Behind a slowly turning hub we need a thrust ring that runs without grease. The hub turns at about 1 rpm on a fixed spindle of 59.85 mm diameter. Its rear end is a steel ring, 67 mm inside and 75 mm outside with a 1 mm outer chamfer. It stands 8 mm in front of a flat steel bulkhead, which is the datum.

The spindle is welded to that bulkhead, and a fillet weld with 4 mm legs runs round it on the hub's side. The ring must sit flat against the bulkhead in spite of the weld.

Normally the thrust is slight. With the machine laid on its back, the hub and all it carries press with about 500 N. Expect dust but no water. 1,000 a year.

Dry running against steel at 1 rpm suits phenolic laminate. The hub's chamfered end bears on about 660 mm², so 500 N gives 0.76 MPa.

The ring fills the 8 mm gap, and its 60.5 mm bore turns freely on the spindle. A plain ring would ride on the weld and sit crooked. I therefore recess the rear face to 72 mm diameter and 5 mm deep, which clears the 4 mm bead and leaves 3 mm of material in front of it.

The outside is 90 mm, so a flat band 9 mm wide remains to rest on the bulkhead. It starts beside the hub's bearing face, so the 3 mm in front of the recess hardly bends. The ring is bored, recessed and parted off from phenolic tube on a lathe, with no mould to pay for.

The part in CadQuery (millimetres):

```python
"""Main washer. Z = 0 is the face toward the hub; the recessed face at Z = 8 lies against the bulkhead."""

import cadquery as cq

SPINDLE_D = 60
WASHER_T = 8
BEAD = 6
MAIN_WASHER = (90, 60.5)
BEAD_DEEP = 5

d, bore = MAIN_WASHER

washer = (
    cq.Workplane("XY")
    .circle(d / 2)
    .extrude(WASHER_T)
    .faces(">Z")
    .workplane()
    .cboreHole(bore, SPINDLE_D + 2 * BEAD, BEAD_DEEP)  # clears the spindle's weld
)

result = washer
```
